- Joins a drone's landing leg to the skid that it stands on. Datum: where the two axes cross, at a right angle.
- Skid: 20 mm tube that runs straight through, with a 4.5 mm cross hole at the datum.
- Leg: 20 mm tube with a 1.5 mm wall, coming from above. It ends 12.5 mm from the datum and has a 4.5 mm cross hole 30 mm from it.
- Both cross holes lie square to the plane of the two tubes and take M4 x 35 bolts with lock nuts.
- Sideways landing load: 92.5 N at the skid, level and square to it. The leg splays 19.5 degrees from upright, so 87 N of this runs along the bolts and 31 N along the leg.
- Knocks, mud, pesticide and sun.
- 2,400 a year.

Two crossing sockets with bolt bosses would be slow to machine, and 2,400 a year pays for a mould. Glass-filled nylon is tough and doesn't corrode.

The mould opens along the bolts, so both bolt holes and their bosses need no slides. Three slides form the tube seats. Each seat is 20.1 mm at its narrowest and widens by half a degree a side, so that the cores draw and the tubes still fit closely.

The skid's barrel is 27.5 mm across and 36 mm long; the leg's is 26.5 mm and reaches up 42 mm. That leaves walls of about 3 to 3.7 mm. The leg stands on a narrow ledge round an 18 mm throat that joins the two seats. The bosses are 29 mm apart over their faces, so the M4 x 35 bolt has 6 mm left for its nut.

The part in OpenSCAD (millimetres):

```openscad
// Skid tee.

$fn = 96;
eps = 0.01;

CLEAR_M4 = 4.5;
LEG_D = 20;
FITTING_D = 27;
TEE_L = 36;
TEE_H = 42;
TEE_FLOOR = 12.5;
TEE_BOLT_Z = 30;
TEE_BOSS = 14.5;

SLIP_D = LEG_D + 0.1;  // moulded seats of legs and skids, at their narrowest
CORE_DRAFT = 0.5;

// A round boss up from the origin; draft narrows it toward its end.
module peg(d, length, draft = 0) {
    cylinder(h = length, r1 = d / 2, r2 = d / 2 - length * tan(draft));
}

// A round cutter down from the origin, with its mouth raised by eps.
module hole(d, depth, draft = 0) {
    rotate([180, 0, 0])
        translate([0, 0, -eps])
            peg(d + 2 * eps * tan(draft), depth + eps, draft);
}

module seat_core(depth) {
    hole(SLIP_D + 2 * depth * tan(CORE_DRAFT), depth, CORE_DRAFT);
}

// The seats from both ends of the run, narrowest where they meet.
module run_core() {
    end = TEE_L / 2 + eps;
    mouth_r = SLIP_D / 2 + end * tan(CORE_DRAFT);
    rotate([90, 0, 0])
        rotate_extrude()
            polygon([
                [0, -end], [mouth_r, -end],
                [SLIP_D / 2, 0],
                [mouth_r, end], [0, end]
            ]);
}

difference() {
    union() {
        translate([0, TEE_L / 2, 0])
            rotate([90, 0, 0])
                peg(FITTING_D + 0.5, TEE_L);
        peg(FITTING_D - 0.5, TEE_H);
        for (z = [0, TEE_BOLT_Z], side = [1, -1])
            translate([side * 10, 0, z])
                rotate([0, side * 90, 0])
                    peg(11, TEE_BOSS - 10, 3);
    }

    // bolt holes
    for (z = [0, TEE_BOLT_Z])
        translate([0, 0, z])
            rotate([0, 90, 0])
                cylinder(h = 2 * (TEE_BOSS + eps), d = CLEAR_M4, center = true);

    // seats
    run_core();
    translate([0, 0, TEE_H])
        seat_core(TEE_H - TEE_FLOOR);

    // throat
    translate([0, 0, TEE_FLOOR])
        hole(LEG_D - 2, TEE_FLOOR, 1);
}
```
